A sheet metal brake has a hollow folding leaf with thin walls, lifted by four removable handles. Each handle's steel plug needs a firm seat inside the leaf; that is this part's job. We need 1,600 a year.

Measure in mm back from the leaf's front face and up from its underside. The hollow runs from 3 to 27 back. Its floor is 3 up and its roof at least 29.6 up. It is open only at the leaf's ends, up to 1.3 m from the handle.

The plug's shank is 17.9 across, stands upright 15 back and reaches 30 up. It has an M8 cross thread 15 up, facing forward. At that height the leaf's front wall has three 9 holes, one in line with the plug and one 36 to each side.

A fitter pulls with up to 245 N at the handle's end, 0.66 m from the underside: 162 N m, fore and aft. The leaf is used in the rain.

The leaf's 3 mm floor cannot hold the plug upright alone, so a solid block surrounds the shank. It is sawn from an extruded 6061-T6 bar of 23.7 × 26.5. The bar's section already fits the hollow, with 0.3 play from front to back, so the block slides in from the leaf's end.

An 18 bore runs through its full height. At the block's middle the handle's moment is 245 × 0.675 = 165 N m. On the bore's wall that gives a peak pressure of 6 × 165,000 / (18 × 26.5²) = 78 MPa, which this alloy bears.

The block is 100 long, which spreads the load along the leaf's walls and leaves room for a screw on each side. Those two holes are tapped M8 right through. The middle one is a plain 9 hole, so that its screw reaches the plug and holds it in the block.

The model, in CadQuery:

```python
"""Handle block, in its place in the leaf.

y runs back and z up from the leaf's hinge axis: the leaf's front face is at y = -26, its underside at z = -77.
x runs along the leaf from the plug's axis.
"""

import cadquery as cq

clear_m8 = 9
leaf_front, leaf_back, leaf_bottom, leaf_wall = -26, 4, -77, 3
leaf_mid = (leaf_front + leaf_back) / 2
leaf_screw_z, leaf_screw_pitch = -62, 36
block_length, block_top, block_play = 100, -47.5, 0.3
shank_d = 18

front, back, floor = leaf_front + leaf_wall, leaf_back - leaf_wall - block_play, leaf_bottom + leaf_wall

block = (
    cq.Workplane("XY", origin=(0, front, floor))
    .box(block_length, back - front, block_top - floor, centered=(True, False, False))
    .edges("|X")
    .fillet(1)
)

shank = cq.Workplane("XY", origin=(0, leaf_mid, floor)).circle(shank_d / 2).extrude(block_top - floor)

screw_plane = cq.Workplane("XZ", origin=(0, front, leaf_screw_z))
middle_screw = screw_plane.circle(clear_m8 / 2).extrude(-(leaf_mid - front))
side_screws = (
    screw_plane.pushPoints([(side * leaf_screw_pitch, 0) for side in (-1, 1)])
    .circle(8 / 2)  # M8
    .extrude(-(back - front))
)

result = block.cut(shank).cut(middle_screw).cut(side_screws)
```
